When this lever turns 8° clockwise, a sprung switch flies open. 120 a year.

Origin: its shaft's axis, seen from the front, x right, z up. The shaft is a hexagon, 17 across flats, with corners up and down. Turning it takes 7.5 N m.

- A trip coil pushes down with 150 N at x = 60, from z = 8.
- A return spring of 20 N, with a bore of 15.2, stands on a seat at z = −37 and pushes up at x = 45. It must not wander.
- A thumb knob with an 8 mm end is pressed in at (−37, 129).
- The switch's axis is at (−130, 120). Round it swings a crank with a pawl, 8 thick. At closed, the pawl's round tail, R 6, is centred at (−88, 45). The lever must clear it at rest and lift it toward the switch's axis, by 2.5 or more at half travel. When the switch opens, the tail leaves to the left, and later returns that way.

Sixteen mm are free between cam and crank.

One flat plate does all four jobs, laser cut from 8 mm S355, the same thickness as the pawl. A 44 mm boss has a hexagon hole of 17.2 and is welded to the shaft.

- The right arm is the tail, 16 high, under the coil. Where it leaves the boss, the stress is 150 × 39.5 / (8 × 16² / 6) = 17 MPa. A peg, 10 wide and 16 long, reaches down into the spring and keeps it in place.
- The upper arm, 24 wide, carries the knob in a reamed seat. At 134 from the axis the thumb needs 7.5 / 0.134 = 56 N.
- The left arm ends in a shoe, hollowed to R 93 about the switch's axis. The pawl's tail reaches 92, so it passes with 1 mm to spare. At half travel the shoe has moved in by nearly 4, and lifts the tail by almost 3.

The shoe's left end slopes away from the tail's path, so that the returning tail is led in and not caught. The latch is zinc plated with its shaft.

CAD program (CadQuery, mm):

```python
"""Trip latch. One arm carries the knob, the other the shoe. The trip coil presses on its tail, and a peg under the tail keeps the spring."""

import math
import cadquery as cq

SHOE_R = 93
SHOE_ANGLES = (180, 195, 216)
TRIP_AT = (130, -120)
TRIP_FLATS = 17
PAWL_T = 8
PAWL_W = 24
PAWL_TAIL = 60
PAWL_TAIL_H = 16
KNOB_AT = (93 - TRIP_AT[0], 9 - TRIP_AT[1])
KNOB_END_D = 8
RETURN_X = 45


def polar(turned, radius):
    """The point at a radius from the switch's axis, turned so many degrees anticlockwise from straight up."""
    angle = math.radians(90 + turned)
    return (radius * math.cos(angle), radius * math.sin(angle))


z, tail = PAWL_TAIL_H / 2, PAWL_TAIL + 10
left, right = RETURN_X - 5, RETURN_X + 5
back = cq.Workplane("XZ", origin=(0, PAWL_T / 2, 0))

hub = back.circle(44 / 2).extrude(PAWL_T)

prop = (
    back.moveTo(KNOB_AT[0] / 2, KNOB_AT[1] / 2)
    .slot2D(math.hypot(*KNOB_AT) + PAWL_W, PAWL_W, math.degrees(math.atan2(KNOB_AT[1], KNOB_AT[0])))
    .extrude(PAWL_T)
)

foot = (
    back.polyline([(0, z), (0, -z), (left, -z), (left, -z - 16), (right, -z - 16), (right, -z), (tail, -z), (tail, z)])
    .close()
    .extrude(PAWL_T)
    .edges("|Y and (<Z or >X)")
    .fillet(3)
)

lead, start, end = SHOE_ANGLES
shoe = (
    cq.Workplane("XZ", origin=(-TRIP_AT[0], PAWL_T / 2, -TRIP_AT[1]))
    .moveTo(*polar(lead, SHOE_R + 20))
    .lineTo(*polar(lead + 2, SHOE_R + 28))
    .lineTo(TRIP_AT[0], TRIP_AT[1] - 16)
    .lineTo(TRIP_AT[0], TRIP_AT[1] + 16)
    .lineTo(*polar(end, SHOE_R))
    .threePointArc(polar((start + end) / 2, SHOE_R), polar(start, SHOE_R))
    .close()
    .extrude(PAWL_T)
)

corner_r = (TRIP_FLATS + 0.2) / 2 / math.cos(math.radians(30))
hexagon = [
    (corner_r * math.cos(math.radians(angle)), corner_r * math.sin(math.radians(angle)))
    for angle in range(30, 390, 60)
]
trip_hole = back.polyline(hexagon).close().extrude(PAWL_T)
knob_hole = back.moveTo(*KNOB_AT).circle(KNOB_END_D / 2).extrude(PAWL_T)

result = hub.union(prop).union(foot).union(shoe).cut(trip_hole).cut(knob_hole)
```
